The builder of a model aeroplane hooks a pushrod to this piece, in a hole drilled wherever the linkage needs it, about 7 to 8 mm from the axis. Nothing else turns a servo's motion into a pull.

It sits on a steel shaft with a 25-tooth spline, 3.9 mm across. From the top of the servo's 10 mm neck, which is the datum, the spline runs from 0.9 to 3.9 mm. An M2 x 5 screw with a 4.7 mm head goes into the shaft's end, whose thread is 4.2 mm deep. The neck stands still, so keep clear of it.

Expect 10 N of lasting pull and up to 44 N at stall, with 0.31 N m on the spline, plus vibration. It must come off and go on again at another tooth. Make 50,000 a year.

The hole may be wanted at any angle, so the piece is a disc. At 20 mm across it leaves 2 mm from the centre of an 8 mm radius hole to the rim. Twelve shallow dimples, at 7.1 and 8 mm radius, start the drill.

Acetal drills cleanly, slides well on a pushrod, and moulds the fine spline without further work. On the spline, 0.31 / 0.0018 = 172 N spreads over 25 flanks of about 0.28 x 2.5 mm, or 10 MPa.

The socket is 0.015 mm tight, a push fit without play that can still be pulled off. A plain 4.3 mm mouth and chamfered teeth help it to find the spline.

A 6.6 mm hub surrounds the spline and ends 0.2 mm above the neck. The disc is 1.8 mm thick and rises to a crown in the middle. That leaves 1.5 mm over the shaft's end for the screw to clamp, and 3.5 mm of screw in the thread.

The model, in build123d:

```python
"""Horn. Origin under the disc."""

from math import acos, cos, pi, radians, sin, tan
from build123d import *

LEAD_IN = 0.3
BACKLASH = 0.015
TOPPED = 0.1  # modules taken off the tips of teeth that are shifted out; the spline's are shifted in and keep theirs
OUT_Z = 25.1
SPLINE_MODULE, SPLINE_TEETH, SPLINE_SHIFT, SPLINE_ANGLE = 0.15, 25, -0.5, 30  # 25-tooth micro servo spline, 3.9 across
SPLINE_L, SPLINE_TIGHT, OUT_H = 3, 0.015, 11.9
HORN_D, HORN_T, HORN_Z = 20, 1.8, 35.8
CROWN_D, CROWN_TOP_D, CROWN_H = 10, 5.8, 0.9
HUB_D, HUB_H, HUB_MOUTH = 6.6, 2.5, 4.3
MARK_D, MARK_DEPTH, MARK_ANGLE, MARK_SPREAD, MARK_INNER_R, MARK_OUTER_R = 0.8, 0.15, 54, 25, 7.1, 8
HORN_HOLE = 2.2
ON_BASE = (Align.CENTER, Align.CENTER, Align.MIN)
HANGING = (Align.CENTER, Align.CENTER, Align.MAX)


def level(z):
    return Plane.XY.offset(z)


def polar(r, angle):
    return r * cos(angle), r * sin(angle)


def tip_d(module, teeth, shift):
    return module * (teeth + 2 + 2 * shift - (2 * TOPPED if shift > 0 else 0))


def toothed(module, teeth, shift, pressure_angle=20, thinned=BACKLASH, tip_room=0):
    """Outline of an involute spur gear with a tooth on +X and rounded roots."""
    alpha, pitch = radians(pressure_angle), 2 * pi / teeth
    tip = tip_d(module, teeth, shift) / 2 + tip_room
    root = module * (teeth / 2 + shift - 1.25) + tip_room
    heel = root + 0.25 * module
    base = module * teeth / 2 * cos(alpha)
    at_base = (module * (pi / 2 + 2 * shift * tan(alpha)) - thinned) / (module * teeth) + tan(alpha) - alpha
    start = max(base, heel)
    flank = []
    for share in (0, 0.15, 0.4, 0.7, 1):
        r = start + share * (tip - start)
        roll = acos(base / r)
        flank.append((r, at_base - tan(roll) + roll))
    foot, land = flank[0][1], flank[-1][1]
    with BuildSketch() as outline:
        with BuildLine():
            for k in range(teeth):
                a = k * pitch
                for side in (-1, 1):
                    Spline([polar(r, a + side * half) for r, half in flank])
                    if heel < base:
                        Line(polar(heel, a + side * foot), polar(base, a + side * foot))
                ThreePointArc(polar(tip, a - land), polar(tip, a), polar(tip, a + land))
                ThreePointArc(polar(heel, a + foot), polar(root, a + pitch / 2), polar(heel, a + pitch - foot))
        make_face()
    return outline.sketch


def spline(play=0):
    return toothed(SPLINE_MODULE, SPLINE_TEETH, SPLINE_SHIFT, SPLINE_ANGLE, -play, play)


socket_top = OUT_Z + OUT_H - HORN_Z
with BuildPart() as horn:
    with BuildSketch(Plane.XZ) as half:
        Polygon((0, -HUB_H), (HUB_D / 2 - 0.06, -HUB_H), (HUB_D / 2, 0), (HORN_D / 2, 0), (HORN_D / 2, HORN_T), (CROWN_D / 2, HORN_T),
                (CROWN_TOP_D / 2, HORN_T + CROWN_H), (0, HORN_T + CROWN_H), align=None)
        fillet(half.vertices().group_by(Axis.X)[-1], 0.35)
        fillet(half.vertices().filter_by(lambda v: abs(v.X - CROWN_D / 2) < 0.01), 4)
        fillet(half.vertices().filter_by(lambda v: abs(v.X - CROWN_TOP_D / 2) < 0.01), 1.5)
        fillet(half.vertices().filter_by(lambda v: abs(v.X - HUB_D / 2) < 0.01), 0.5)
    revolve(axis=Axis.Z)
    # Spline socket, a push fit, with chamfered teeth behind a plain lead-in
    with Locations(Plane.YX.offset(HUB_H)):
        CounterSinkHole(HUB_MOUTH / 2, HUB_MOUTH / 2 + LEAD_IN, HUB_H + socket_top - SPLINE_L, 90)
    with Locations(level(socket_top - SPLINE_L)):
        Cone(HUB_MOUTH / 2, HUB_MOUTH / 2 - 2 * LEAD_IN, 2 * LEAD_IN, align=ON_BASE, mode=Mode.SUBTRACT)
    extrude(level(socket_top - SPLINE_L) * spline(-SPLINE_TIGHT), SPLINE_L, mode=Mode.SUBTRACT)
    Hole(HORN_HOLE / 2)
    # Centre marks for the pushrod holes, four groups of three
    for r, turn in ((MARK_INNER_R, 0), (MARK_OUTER_R, -MARK_SPREAD), (MARK_OUTER_R, MARK_SPREAD)):
        with Locations(level(HORN_T)), PolarLocations(r, 4, MARK_ANGLE + turn):
            Cone(0.1, MARK_D / 2, MARK_DEPTH, align=HANGING, mode=Mode.SUBTRACT)

result = horn.part
```
